- Carries the free end of a ball screw and the end stops of its axis.
- Datum: screw axis, and the face toward the carriage.
- Bearing 20 x 42 x 12, from y 9 to 21. Its outer ring must slide as the screw warms.
- Seat on the base: 42 below the axis, between walls at x ±49. M8 threads at x ±40, y 9 and 45; 6 mm reamed holes at x ±40, y 27.
- Two bumpers, M4, 24 in diameter, at x ±16, 37 above the axis; together they push 10 kN along y.
- In an overrun guide blocks pass over the seat, their inner sides at x ±38 and undersides 19.4 below the axis. The carriage's opening there is 68 wide.
- End plate at y 55; cover 53 above the axis, out to x ±38.
- Fitted after the screw, from the open end. Yearly need: 400.

The stop load sets the shape. It acts 79 above the seat and tips the support backward, so the foot uses nearly all the length there is: 54, with screw rows 36 apart. The worst M8 then pulls 790,000 × 45 / (2 × (45² + 9²)) = 8.4 kN.

The foot is only 12 high. With 8 mm screw heads on it, the blocks still pass 2.6 above. Over it stands a tower 50 wide at the root and 58 at the top, clear of blocks and carriage. Beside the bore about 5.5 a side remains, stressed to roughly 75 MPa, which 6061-T6 carries easily.

Foot and bore are milled in one set-up, so the centre height holds. The 42 mm bore runs straight through to H7, and the ring can slide. The dowel holes go through the foot, so the pins are driven from above once the support is in place; one hole is a slot, to forgive spacing errors.

CAD program (OpenSCAD, mm):

```openscad
// Far support.

$fn = 96;

eps = 0.01;

AXIS_Z = 58;  // screw and motor
LEAD_IN = 0.5;  // chamfer of seats, pilots and dowel holes
PITCH = 0.7;  // M4
TAP_DRILL = 3.3;  // M4
CLEARANCE = 9;  // M8
DRILL_POINT = 140;
DOWEL_D = 6;
DOWEL_SLOT = [DOWEL_D + 1, DOWEL_D + 0.03];  // each screw support takes its right dowel in a slot that points at the left one
FLOOR_Z = 16;  // two milled strips that carry the screw supports
FAR_BEARING = [42, 12];  // 6004
BUMPER_D = 24;
BUMPERS = [[-16, 37], [16, 37]];  // from the screw's axis; they meet the carriage at the back of its bays
BUMPER_THREAD = 11;
SUPPORT_W = 96;
SUPPORT_TOP = BUMPERS[0][1] + BUMPER_D / 2;
SUPPORT_FOOT = FLOOR_Z - AXIS_Z;
SUPPORT_SCREW_X = 40;
FAR_L = 54;
FAR_FOOT_H = 12;  // the guide blocks pass over the feet and their screw heads
FAR_ROOT_W = 50;
FAR_TOWER_W = 58;
FAR_ROOT_R = 6.5;
FAR_SCREWS = [for (s = [-1, 1], j = [-1, 1]) [s * SUPPORT_SCREW_X, FAR_L / 2 + j * 18]];  // M8
FAR_DOWELS = [for (s = [-1, 1]) [s * SUPPORT_SCREW_X, FAR_L / 2]];

// Corners (x, z, radius) of a symmetric outline, from those of its right half.
function both_sides(right) = concat(
    right,
    [for (i = [len(right) - 1 : -1 : 0]) [-right[i][0], right[i][1], right[i][2]]]
);

function unit(v) = v / norm(v);

// Points of the arc that rounds corner p between its neighbours a and b.
function arc(a, p, b, r, steps = 24) =
    let (
        u = unit(a - p),
        v = unit(b - p),
        half = acos(u * v) / 2,
        centre = p + unit(u + v) * r / sin(half),
        start = p + u * r / tan(half) - centre,
        turn = (180 - 2 * half) * sign(v[0] * u[1] - v[1] * u[0])
    )
    [for (i = [0 : steps])
        let (t = turn * i / steps)
        centre + [start[0] * cos(t) - start[1] * sin(t), start[0] * sin(t) + start[1] * cos(t)]];

// A face through corners (x, y, radius), given anticlockwise.
module outline(corners) {
    n = len(corners);
    xy = [for (c = corners) [c[0], c[1]]];
    polygon([for (i = [0 : n - 1])
        each corners[i][2] == 0
            ? [xy[i]]
            : arc(xy[(i + n - 1) % n], xy[i], xy[(i + 1) % n], corners[i][2])]);
}

function drill_point(d) = d / 2 / tan(DRILL_POINT / 2);

function drill_depth(depth) = depth + 3 * PITCH;

// The room of a blind tapped hole, with the drilled end under its thread.
module tapped(thread, depth) {
    core = TAP_DRILL;
    deep = drill_depth(depth);
    rotate_extrude()
        polygon([
            [0, eps], [0, -deep - drill_point(core)], [core / 2, -deep],
            [core / 2, -depth], [thread / 2, -depth], [thread / 2, eps]
        ]);
}

// The room of a slot along x, with its lead-in; equal sizes make a round hole.
module dowel_slot(size, depth) {
    r = size[1] / 2;
    x = (size[0] - size[1]) / 2;
    hull()
        for (s = [-1, 1])
            translate([s * x, 0, -depth - eps])
                cylinder(r = r, h = depth + 2 * eps);
    hull()
        for (s = [-1, 1])
            translate([s * x, 0, -LEAD_IN])
                cylinder(r1 = r, r2 = r + LEAD_IN + eps, h = LEAD_IN + eps);
}

function far_support_corners() =
    let (foot = SUPPORT_FOOT + FAR_FOOT_H)
    both_sides([
        [SUPPORT_W / 2, SUPPORT_FOOT, 0],
        [SUPPORT_W / 2, foot, 1],
        [FAR_ROOT_W / 2, foot, FAR_ROOT_R],
        [FAR_TOWER_W / 2, SUPPORT_TOP, 6]
    ]);

// The room of a through bore along y, with a lead-in at each end.
module through_seat(d, near, far) {
    r = d / 2;
    rotate([-90, 0, 0])
        rotate_extrude()
            polygon([
                [0, near - eps], [r + LEAD_IN + eps, near - eps], [r, near + LEAD_IN],
                [r, far - LEAD_IN], [r + LEAD_IN + eps, far + eps], [0, far + eps]
            ]);
}

difference() {
    translate([0, FAR_L, 0])
        rotate([90, 0, 0])
            linear_extrude(FAR_L)
                outline(far_support_corners());

    through_seat(FAR_BEARING[0], 0, FAR_L);  // H7: the outer ring slides as the screw warms

    for (p = FAR_SCREWS)
        translate([p[0], p[1], SUPPORT_FOOT - eps])
            cylinder(d = CLEARANCE, h = FAR_FOOT_H + 2 * eps);

    // the dowels are driven in from above
    translate([FAR_DOWELS[0][0], FAR_DOWELS[0][1], SUPPORT_FOOT + FAR_FOOT_H])
        dowel_slot([DOWEL_D, DOWEL_D], FAR_FOOT_H);
    translate([FAR_DOWELS[1][0], FAR_DOWELS[1][1], SUPPORT_FOOT + FAR_FOOT_H])
        dowel_slot(DOWEL_SLOT, FAR_FOOT_H);

    for (p = BUMPERS)
        translate([p[0], 0, p[1]])
            rotate([90, 0, 0])
                tapped(4, BUMPER_THREAD);
}
```
